- Holds the fixed toothed ring of a robot's shoulder reducer, clamps the joint's bearing, and keeps the grease in.
- Datum: the top face of the bearing's outer ring (90 mm outside); heights go up.
- Bearing housing: bore 90, outside 110, top face at 3.9. Twelve M4 screws come up through it on a 100 mm circle: four close the unit, eight go on into the robot's base.
- Base: pilot bore 92, seat at 12.
- Toothed ring: 85 outside, upper face at 38.9, twelve M4 screws from below on a 75 mm circle.
- Flexible cup: turns inside the ring; its 63.1 mm rim also ends at 38.9.
- Motor plate: lands at 49.5 with a 62 mm spigot 4 long and four M4 screws on the 75 mm circle, at ±15° and ±165° from a ring screw. A 60.7 mm wave generator comes in with the plate, through the case's opening.
- Peak torque 98 N m; 400 a year.

Every interface is round and shares one axis, so the case is turned from 6061-T6 bar, then drilled and tapped.

A spigot reaches down to the bearing ring. The flange starts 4 mm above that ring while the housing ends at 3.9 mm, so tightening the screws presses the ring before the flanges meet. The flange is 8 mm thick, with four threads and eight clearance holes. Above it a 3.5 mm wall fills the space between toothed ring and base.

The ring's seat is a 10.6 mm thick shoulder, threaded right through. Peak torque puts 98 / 0.0375 = 2.6 kN on it, and twelve M4 screws hold about 12 × 4 kN × 0.15 = 7.2 kN by friction.

The opening is 62 mm, so the wave generator passes. That is narrower than the cup's rim, so a relief of 65.5 mm, 3 mm deep, keeps the shoulder off it. A recess 1.15 mm deep round the mouth squeezes a 1.5 mm O-ring under the motor plate. The ring screws' threads come out beyond that O-ring, so these screws go in with medium threadlocker, which seals them.

CAD program (build123d, mm):

```python
"""J1 gear case. The brief's datum, the top face of the bearing's outer ring, lies at z = 30."""

import math
from typing import NamedTuple
from build123d import *

EDGE = 0.4  # broken edges of turned pieces
PLAY = 0.03  # taken off a pilot, whose fit is H7/g6
PITCH = {3: 0.5, 4: 0.7, 5: 0.8, 8: 1.25, 10: 1.5}  # ISO 261 coarse
CLEAR = {3: 3.4, 4: 4.5, 5: 5.5, 8: 9}  # ISO 273 medium


class Servo(NamedTuple):
    side: float
    corner: float  # across the cut corners
    flange: float
    pilot: float
    pilot_height: float
    pcd: float
    screw: int
    shaft: float
    shaft_length: float
    stator: float
    brake: float
    encoder: float


class Gear(NamedTuple):
    """A strain wave set with its bearing and housings."""
    spline: float  # circular spline: outside, width, bolt circle, screw
    spline_width: float
    spline_pcd: float
    screw: int
    pitch_d: float
    depth: float  # from the circular spline to the flexspline's output face
    boss: float  # flexspline boss: outside, bore, bolt circle
    boss_bore: float
    boss_pcd: float
    generator: float  # length of the wave generator's hub
    bore: float  # crossed roller bearing
    race: float
    hub: float  # output hub: seal diameter, bolt circle, screws
    hub_pcd: float
    hub_screws: int
    clamp_pcd: float  # of the ring that clamps the bearing on the hub
    housing: float  # housings: outside, bolt circle, pilot in the casting
    pcd: float
    case: float
    mouth: float  # the gear case's opening, which passes the wave generator


SERVO_400 = Servo(60, 80, 7, 50, 3, 70, 5, 14, 30, 69, 0, 22)
J1 = Gear(85, 10, 75, 4, 63.5, 21.8, 40, 20, 30, 15.2, 60, 90, 70, 58, 16, 52, 110, 100, 92, 62)  # size 25
BEARING_Z, BEARING_WIDTH = 17, 13
BEARING_TOP = BEARING_Z + BEARING_WIDTH
UNIT_SPLIT, UNIT_SEAT, MOTOR_Z = 34, 42, 89.5
MOTOR_PLATE_THICK = 10
BOSS_Z = 37
SHIM = 0.1
SPLINE_THREAD = 11.5
MOTOR_THREAD = 11
FLEXSPLINE_Z = BOSS_Z + SHIM
O_RING_DEPTH = 1.15
O_RING_WIDTH = 2


def polar(r, angle, x=0, y=0):
    return x + r * math.cos(math.radians(angle)), y + r * math.sin(math.radians(angle))


def ring(pcd, count, start=0, y=0):
    return [polar(pcd / 2, start + k * 360 / count, 0, y) for k in range(count)]


def slope(angle):
    return math.tan(math.radians(angle))


def unit_screws(gear, mounting):
    """Of the twelve screws round a gear unit, every third closes it and the others mount it."""
    return [at for k, at in enumerate(ring(gear.pcd, 12)) if bool(k % 3) == mounting]


def spline_z(gear):
    return FLEXSPLINE_Z + gear.depth


def case_top(gear):
    return MOTOR_Z - MOTOR_PLATE_THICK * (gear is J1)


MOTOR_PLATE_SCREWS = [polar(J1.spline_pcd / 2, angle) for angle in (15, 165, 195, 345)]
UP = (Align.CENTER, Align.CENTER, Align.MIN)


def holes(places, d, start, end):
    """Round holes along z, from one height to another."""
    with Locations(*[(x, y, min(start, end)) for x, y in places]):
        Cylinder(d / 2, abs(end - start), align=UP, mode=Mode.SUBTRACT)


def tap_depths(d, depth):
    """Depth of the drill's full diameter under a blind thread, and the height of its point."""
    return depth + 2 * PITCH[d], (d - PITCH[d]) / 2 / slope(59)


def tapped(places, d, start, end):
    """Blind threads along z, each with its drilled run-out."""
    way, core = math.copysign(1, end - start), (d - PITCH[d]) / 2
    deep, point = tap_depths(d, abs(end - start))
    hole = turned([(0, start), (d / 2, start), (d / 2, end), (core, end), (core, start + way * deep), (0, start + way * (deep + point))], 0)
    with Locations(*places):
        add(hole, mode=Mode.SUBTRACT)


def broken(profile, edge=EDGE):
    """A profile of (r, z) with its outer corners chamfered; a third number is that corner's own chamfer."""
    points = [Vector(*p[:2]) for p in profile]
    turning = sum(a.cross(b).Z for a, b in zip(points, points[1:] + points[:1]))
    out = []
    for k, at in enumerate(points):
        back, on = (points[k - 1] - at).normalized(), (points[(k + 1) % len(points)] - at).normalized()
        outer = on.cross(back).Z * math.copysign(1, turning) > 0.9 and at.X > 0
        size = profile[k][2] if len(profile[k]) > 2 else edge * outer
        out += [at + back * size, at + on * size] if size else [at]
    return [(p.X, p.Y) for p in out]


def turned(profile, edge=EDGE):
    with BuildPart() as body:
        with BuildSketch(Plane.XZ):
            Polygon(*broken(profile, edge), align=None)
        revolve(axis=Axis.Z)
    return body.part


def sealed_mouth(bore, top):
    """Corners of an O-ring's recess in the top of a pilot bore, from the outside in."""
    r, groove = bore / 2, top - O_RING_DEPTH
    return [(r + O_RING_WIDTH, top, 0.2), (r + O_RING_WIDTH, groove), (r, groove, 0.3)]


def gear_case_profile(gear):
    spigot, out, case = (gear.race - PLAY) / 2, gear.housing / 2, (gear.case - PLAY) / 2
    seat, relief, top = spline_z(gear) + gear.spline_width, gear.pitch_d / 2 + 1, case_top(gear)
    return [(gear.spline / 2, BEARING_TOP), (spigot, BEARING_TOP), (spigot, UNIT_SPLIT), (out, UNIT_SPLIT), (out, UNIT_SEAT), (case, UNIT_SEAT),
            (case, top, 1), *sealed_mouth(gear.mouth, top), (gear.mouth / 2, seat + 3), (relief, seat + 3), (relief, seat), (gear.spline / 2, seat)]


gear = J1

seat = spline_z(gear) + gear.spline_width
with BuildPart() as case:
    add(turned(gear_case_profile(gear)))
    holes(unit_screws(gear, True), CLEAR[4], UNIT_SPLIT, UNIT_SEAT)
    holes(unit_screws(gear, False), 4, UNIT_SPLIT, UNIT_SEAT)
    if gear is J1:
        holes(ring(gear.spline_pcd, 12) + MOTOR_PLATE_SCREWS, 4, seat, case_top(gear))
    else:
        tapped(ring(gear.spline_pcd, 12), gear.screw, seat, seat + SPLINE_THREAD)
        tapped(ring(SERVO_400.pcd, 4, 45), SERVO_400.screw, MOTOR_Z, MOTOR_Z - MOTOR_THREAD)

result = case.part
```
